The outer link of a gripper finger carries the fingertip at one end and is turned by a push rod at the other. Measured from the elbow axis, the fingertip's sensor bolts to its end 50 mm out, with an M2.5 screw and the M2.5 stud of a stop post, 13.5 mm apart across the link. The elbow's 3 mm shaft runs in two 3 × 7 × 3 mm flanged bearings, whose outer faces must come 13.5 mm either side of the mid plane. The rod, 6 mm wide and 3 mm thick, lies in the mid plane, and its 3 mm pin runs in two more such bearings 18 mm behind the elbow. A flat cable of four 1 mm cores has to pass from one face of the link to the other and back. The worst load is a knock of 40 N across the finger, 81 mm from the elbow. Four are made a year.

The knock bends the link most near the elbow, and low weight matters this far out on a finger. So it is a flat bar of 6061-T6, 20 mm wide and 5.5 mm thick, with two windows that lighten it and let the cable weave through. Beside the inner window two rails of 2.5 mm remain. With 40 N at about 70 mm they see 2,800 N mm / 25.2 mm³ = 111 MPa, which 6061-T6 bears.

Toward the sensor the bar flares to 11 mm, which gives the two threads metal all round and the sensor a broad seat. The elbow hub is 25.4 mm long, so its bearings stand wide apart and resist twist. Behind it the heel is forked, with 2 mm cheeks 4.4 mm apart on either side of the rod.

It is milled from solid: fork and windows first, then each side down to the mid plane.

CAD program (FreeCAD, mm):

```python
"""Distal link."""

import math

import FreeCAD as App
import Part
from FreeCAD import Vector

CRANK = 18  # elbow axis to the rod's pin
PITCH = {1.6: 0.35, 2: 0.4, 2.5: 0.45, 3: 0.5, 4: 0.7, 5: 0.8}
LEAD_IN = 0.3
SEAT_FIT = 0.005
CORNER = 1.6
PIVOT_BEARING = (3, 7, 3, 8.1, 0.8)
FORK_GAP, CHEEK_T = 2.2, 2  # mid plane to the heel's cheeks, and their thickness
CHEEK_OUT = FORK_GAP + CHEEK_T
DISTAL_L, DISTAL_T, DISTAL_HALF = 50, 5.5, 10
DISTAL_HUB_R, DISTAL_HUB_Z = 6, 12.7
HEEL_ROOT, HEEL_END, HEEL_CORNER = 4.8, 24.5, 3.5
FLARE_H, FLARE_L = 11, 7
DISTAL_WINDOWS = ((-42, -31.2), (-22.8, -9))
DISTAL_RAIL, DISTAL_CORNER = 2.5, 2.2
SENSOR_SCREW_Z, SENSOR_THREAD = 6.75, 5  # threads for the sensor's screw and stop post: from the mid plane, and depth
STOP_STUD = (2.5, 6.5)


def round_corners(shape, x, y, r):
    """Round the upright edges at (x, y) and (x, -y)."""
    points = [Vector(x, y, 0), Vector(x, -y, 0)]
    edges = [e for e in shape.Edges if any(e.CenterOfMass.distanceToPoint(p) < 0.01 for p in points)]
    return shape.makeFillet(r, edges)


def opening(x0, x1, half_z, r):
    """A cutter along y, with rounded corners."""
    box = Part.makeBox(x1 - x0, 2 * FLARE_H, 2 * half_z, Vector(x0, -FLARE_H, -half_z))
    return box.makeFillet(r, [e for e in box.Edges if e.BoundBox.YLength > 1])


def tapped(m, depth, mouth, direction):
    """A blind thread from its mouth, and its tap drill's run-out."""
    drill = m - PITCH[m]
    return [
        Part.makeCylinder(m / 2, depth, mouth, direction),
        Part.makeCylinder(drill / 2, depth + 2 * PITCH[m], mouth, direction),
    ]


def seats(d, x, half_z):
    """A reamed hole right through, with a lead-in at each mouth."""
    r = d / 2
    return [
        Part.makeCylinder(r, 2 * half_z, Vector(x, 0, -half_z)),
        Part.makeCone(r + LEAD_IN, r, LEAD_IN, Vector(x, 0, -half_z)),
        Part.makeCone(r, r + LEAD_IN, LEAD_IN, Vector(x, 0, half_z - LEAD_IN)),
    ]


def distal_openings():
    """The heel's fork, and two windows."""
    fork = opening(HEEL_ROOT, HEEL_END + 2 * CORNER, FORK_GAP, CORNER)
    windows = [opening(x0, x1, DISTAL_HALF - DISTAL_RAIL, DISTAL_CORNER) for x0, x1 in DISTAL_WINDOWS]
    return [fork, *windows]


end, flare = -DISTAL_L, FLARE_L - DISTAL_L

# bar
half = [(0, DISTAL_T / 2), (flare, DISTAL_T / 2), (end + 2, FLARE_H / 2), (end, FLARE_H / 2)]
outline = half + [(x, -y) for x, y in half[::-1]]
points = [Vector(x, y, -DISTAL_HALF) for x, y in outline]
bar = Part.Face(Part.makePolygon(points + points[:1])).extrude(Vector(0, 0, 2 * DISTAL_HALF))
bar = round_corners(bar, flare, DISTAL_T / 2, 8)
bar = bar.fuse(Part.makeCylinder(DISTAL_HUB_R, 2 * DISTAL_HALF, Vector(0, 0, -DISTAL_HALF))).removeSplitter()
bar = round_corners(bar, -math.sqrt(DISTAL_HUB_R**2 - (DISTAL_T / 2) ** 2), DISTAL_T / 2, CORNER)

# hub and heel
hub = Part.makeCylinder(DISTAL_HUB_R, 2 * DISTAL_HUB_Z, Vector(0, 0, -DISTAL_HUB_Z))
heel = Part.makeBox(HEEL_END, 2 * DISTAL_HUB_R, 2 * CHEEK_OUT, Vector(0, -DISTAL_HUB_R, -CHEEK_OUT))
heel = round_corners(heel, HEEL_END, DISTAL_HUB_R, HEEL_CORNER)
link = bar.fuse(hub).removeSplitter()
link = link.fuse(heel).removeSplitter()

# openings, bearing seats and threads
cutters = distal_openings()
cutters += seats(PIVOT_BEARING[1] - SEAT_FIT, 0, DISTAL_HUB_Z)
cutters += seats(PIVOT_BEARING[1] - SEAT_FIT, CRANK, CHEEK_OUT)
for z in (-SENSOR_SCREW_Z, SENSOR_SCREW_Z):
    cutters += tapped(STOP_STUD[0], SENSOR_THREAD, Vector(end, 0, z), Vector(1, 0, 0))
for cutter in cutters:
    link = link.cut(cutter)

result = link.removeSplitter()
Part.show(result)
```
